In a hose pump, three of these rollers circle the rotor's axis at a radius of 21 mm and flatten a silicone tube (8 mm bore, 12.7 mm outside) to 4 mm against a track of 34 mm radius. Each turns at up to about 1,000 rpm on two 685 bearings (5 × 11 × 5 mm) with a 10 mm spacer between their inner rings, sits between rotor flanges 21.2 mm apart with a 0.5 mm shim at each end, and takes up to 150 N along the track. The flattened tube may wander 2 mm off centre, salt buffer may drip on it, and 150 rollers are needed a year.

Track, gap and circle set the diameter: 34 − 4 − 21 = 9 mm radius, so 18 mm. Between the shims there are 20.2 mm; a 20 mm roller keeps 0.2 mm of float.

I turn it from 303 stainless, which cuts freely and stands buffer drips if they are wiped off. It is bored from both ends to 10.995 mm, 5 mm deep, a light press for the bearings' outer rings. The 10 mm bore between leaves a 0.5 mm shoulder at each seat. The shoulders are 10 mm apart, like the spacer, so pressing the bearings home doesn't load the balls sideways. The wall over the bearings is 3.5 mm.

The outer edges have 0.5 mm bevels so that they don't cut the tube. The flattened bore is π × 8 ÷ 2 = 12.6 mm wide. Drifted by 2 mm it reaches 8.3 mm from the middle, 1.2 mm inside the bevel, so it still seals.

The model, in CadQuery:

```python
"""Pump roller."""

import cadquery as cq

BEARING_PRESS = 0.005
LEAD_IN = 0.5
ROLLER_D = 18
ROLLER_L = 20
ROLLER_BEARING = (5, 6.9, 11, 5)
ROLLER_BORE = 10


def turned(outline):
    """Revolves an outline of (diameter, z) about z."""
    return (
        cq.Workplane("XZ")
        .polyline([(d / 2, z) for d, z in outline])
        .close()
        .revolve(360, (0, 0), (0, 1))
    )


def make_pump_roller():
    half, bore, seat = ROLLER_L / 2, ROLLER_BEARING[2] - BEARING_PRESS, ROLLER_L / 2 - ROLLER_BEARING[3]
    return turned([(bore + 0.6, -half), (ROLLER_D - 1, -half), (ROLLER_D, LEAD_IN - half), (ROLLER_D, half - LEAD_IN), (ROLLER_D - 1, half),
                   (bore + 0.6, half), (bore, half - 0.3), (bore, seat), (ROLLER_BORE, seat), (ROLLER_BORE, -seat), (bore, -seat), (bore, 0.3 - half)])


result = make_pump_roller()
```
